- The grip with which a user turns one eyepiece of a binocular to suit that eye. It also carries the eyecup.
- Datum: top of the fixed eyepiece sleeve, at mid setting.
- Lens tube: shoulder 1.4 mm above the datum; above that 24.9 mm across, ending at 5.8. It must turn with this part, and the angle between them must be resettable.
- Travel: 1.4 mm up and down, 126° each way. This part ends the downward travel on the sleeve.
- Sleeve: 32.7 mm across at the top, 33.2 at 7 mm below. The bridge arm's top is 7.9 below the datum.
- Eyecup: male thread M32.5 x 0.5, 4.4 long from its foot. Its inner funnel hangs 1.7 above the foot and must clear the lens tube.
- Turning torque up to 100 N mm, with wet fingers; rain and dust must stay out of the joint.
- 40,000 a year.

A 3 mm web does most of the work. Its underside sits on the tube's shoulder, 1.4 mm above the sleeve, so it lands there exactly at the end of travel. Its upper side is the seat for the eyecup's foot, at 4.4 mm, which keeps the funnel 0.3 mm clear of the tube.

Three M2 set screws pass through the web and grip the tube. Loosening them resets the zero. The web leaves 0.5 mm of metal above and below each hole.

Below the web a smooth skirt, 33.7 mm inside with a 0.8 wall, overlaps the sleeve by 6.2 mm against rain. At its lowest it stays 0.3 mm above the bridge arm.

At a diameter of 37.6, 100 N mm takes only 5.3 N at the rim; 92 straight ribs, 0.9 deep, hold wet fingers. The ring is turned from 6061 tube, ribbed, tapped and anodised black.

CAD program (FreeCAD, mm):

```python
"""Dioptre ring.

The heights below put the datum, the sleeve's top at mid setting, at 104.2.
The finished ring is moved down to stand with its foot at 0, so there the datum lies at 6.2.
"""

import math

import FreeCAD as App
import Part
from FreeCAD import Vector

BREAK = 0.2
RELIEF = 1.1
SLEEVE_D = 33.6
SLEEVE_TOP = 104.2
DIOPTRE_WAY = 1.4
TUBE_D = 25
DIOPTRE_D, DIOPTRE_Z, DIOPTRE_TOP, DIOPTRE_RIBS, DIOPTRE_SCREWS = 37.6, 98, 112.4, 92, 107.1
SKIRT_D, SKIRT_TOP = 35.3, 103.6  # the smooth band under the ribs
CUP_D = 32.5
CUP_SPIGOT = 3.8
RING_SEAT = SLEEVE_TOP + DIOPTRE_WAY
CUP_Z = DIOPTRE_TOP - CUP_SPIGOT
AXIS = Vector(0, 0, 1)

# (radius, height) from the foot up, with the square edges broken that show from an end
skirt, rim = SKIRT_D / 2, DIOPTRE_D / 2
outside = [
    (skirt - BREAK, DIOPTRE_Z),
    (skirt, DIOPTRE_Z + BREAK),
    (skirt, SKIRT_TOP),
    (rim - BREAK, SKIRT_TOP),
    (rim, SKIRT_TOP + BREAK),
    (rim, DIOPTRE_TOP - 1),
    (rim - 1.5, DIOPTRE_TOP),
]
sleeve, tube, relief, cup = (SLEEVE_D + 0.1) / 2, TUBE_D / 2, (CUP_D + 0.2) / 2, CUP_D / 2
inside = [
    (sleeve + BREAK, DIOPTRE_Z),
    (sleeve, DIOPTRE_Z + BREAK),
    (sleeve, RING_SEAT),
    (tube + BREAK, RING_SEAT),
    (tube, RING_SEAT + BREAK),
    (tube, CUP_Z - BREAK),
    (tube + BREAK, CUP_Z),
    (relief, CUP_Z),
    (relief, CUP_Z + RELIEF),
    (cup, CUP_Z + RELIEF),
    (cup, DIOPTRE_TOP - BREAK),
    (cup + BREAK, DIOPTRE_TOP),
]
points = [Vector(r, 0, z) for r, z in outside + inside[::-1]]
profile = Part.Face(Part.makePolygon(points + points[:1]))
# at 45 degrees the seam falls between two ribs and clear of the screws
turned = profile.rotated(Vector(), AXIS, 45).revolve(Vector(), AXIS, 360)


def polar(radius, angle):
    return radius * math.cos(math.radians(angle)), radius * math.sin(math.radians(angle))


def ribbed(work, d, count):
    module = d / (count + 2)
    flank = [(d / 2 - 2.25 * module, 0.37), (d / 2 + 0.1, 0.11)]  # radius, part of a pitch from the rib's middle
    rib = [*[(r, -part) for r, part in flank], *flank[::-1]]
    points = [Vector(*polar(r, 360 * (k + part) / count), DIOPTRE_Z) for k in range(count) for r, part in rib]
    outline = Part.Face(Part.makePolygon(points + points[:1]))
    ribs = outline.extrude(Vector(0, 0, DIOPTRE_TOP - DIOPTRE_Z))
    return ribs.common(work)


ring = ribbed(turned, DIOPTRE_D, DIOPTRE_RIBS)

# set screw holes, from the bore out through the ribs
screw = Part.makeCylinder(1, DIOPTRE_D / 2 + 1, Vector(0, 0, DIOPTRE_SCREWS), Vector(1, 0, 0))
for angle in (0, 120, 240):
    ring = ring.cut(screw.rotated(Vector(), AXIS, angle))

result = ring.translated(Vector(0, 0, -DIOPTRE_Z))
Part.show(result)
```
